- It carries a hose retractor on top of a robot's elbow.
- Datum: centre of the elbow's flat pad, x ahead, y left, z up. The pad has four M10 threads, 15 deep, at x ±33.5, y ±45.
- The retractor's underside is a flat bar, 120 wide, that covers the part. It slopes 3° down toward the front and passes 60 above the pad's centre.
- Four M8 screws come down square to that slope, in a pattern 30 along and 24 across. Its centre is at x = -1, y = -24. They reach 18.5 below the bar.
- Two lifting bosses stand 77 to the left.
- Load: about 35 kg, shaken at 3 g in any direction, 150 above the pad.
- Once fitted, it is seldom removed.
- 1,200 a year.

This is a wedge-topped block, so I start from 6061 bar of 90 × 120. It is sawn to height, milled flat underneath, where it bears on the pad, and drilled; then it is tilted 3° on an angle plate, where its top is faced and tapped in one set-up. Face and threads are therefore square to each other. A casting would need the same machining.

The plan size comes from the pad's threads: 11.5 mm beyond them lengthwise and 15 sideways. It stays 17 clear of the lifting bosses.

The bar hides the top, so the four M10 heads must lie below it. Their counterbores are 15 deep at the low front and almost 19 at the rear, for heads 10 high. The bracket goes on first, and the retractor after it. The M8 threads are 22 deep, and more than 5 mm of metal separates them from the counterbores.

The load is 35 × 9.81 × 3 = 1.03 kN. At 150 high it tips the block with 155 N m, or 155 / 0.067 / 2 = 1.2 kN on each of two bolts, far below an M10's preload.

CAD program (CadQuery, mm):

```python
"""Rail bracket. X is ahead, Y left and Z up; the centre of the elbow's pad lies at (-57, 24, -82)."""

import math
import cadquery as cq

PITCH = {3: 0.5, 4: 0.7, 5: 0.8, 6: 1, 8: 1.25, 10: 1.5, 12: 1.75, 16: 2, 20: 2.5, 24: 3}
CLEARANCE = {3: 3.4, 4: 4.5, 5: 5.5, 6: 6.6, 8: 9, 10: 11, 12: 13.5, 16: 17.5, 20: 22}  # ISO 273
COUNTERBORE = {5: 10, 6: 11, 8: 14.5, 10: 18, 12: 20, 16: 26}
TOP_PAD_X = 189
TOP_PAD_SCREWS = 67, 90
RAIL_LEAN = 3
RAIL_X, RAIL_Y, RAIL_RISE, RAIL_BRACKET = 246, -24, 82, (90, 120, 65)
BRACKET_MIDDLE = TOP_PAD_X - RAIL_X, -RAIL_Y
RAIL_BOLTS = 30, 24
BEARER_T = 25


def tapped(d, depth):
    """The solid that a tapped hole takes away. Threads are plain at the major diameter, and blind holes end in the drill's point."""
    core, floor = d - PITCH[d], depth + 2 * PITCH[d]
    profile = [
        (0, -floor - 0.3 * core),
        (core / 2, -floor),
        (core / 2, -depth),
        (d / 2, -depth),
        (d / 2, 0),
        (0, 0),
    ]
    return cq.Workplane("XZ").polyline(profile).close().revolve(360, (0, 0), (0, 1)).val()


bracket = (
    cq.Workplane(origin=(*BRACKET_MIDDLE, -RAIL_RISE))
    .box(*RAIL_BRACKET, centered=(True, True, False))
    .faces(">Z")
    .workplane(centerOption="CenterOfMass")
    .rarray(*TOP_PAD_SCREWS, 2, 2)
    .cboreHole(CLEARANCE[10], COUNTERBORE[10], 22)
)

# the leaning seat under the rail
lean = math.radians(RAIL_LEAN)
seat = cq.Plane(
    origin=(-BEARER_T * math.sin(lean), 0, -BEARER_T * math.cos(lean)),
    xDir=(math.cos(lean), 0, -math.sin(lean)),
    normal=(math.sin(lean), 0, math.cos(lean)),
)
bracket = bracket.cut(cq.Workplane(seat).rect(300, 300).extrude(50))

# rail screws
screw = tapped(8, 22)
rail_screws = (
    cq.Workplane(seat)
    .center(BRACKET_MIDDLE[0], 0)
    .rarray(*RAIL_BOLTS, 2, 2)
    .eachpoint(lambda loc: screw.moved(loc), useLocalCoordinates=True)
)
result = bracket.cut(rail_screws)
```
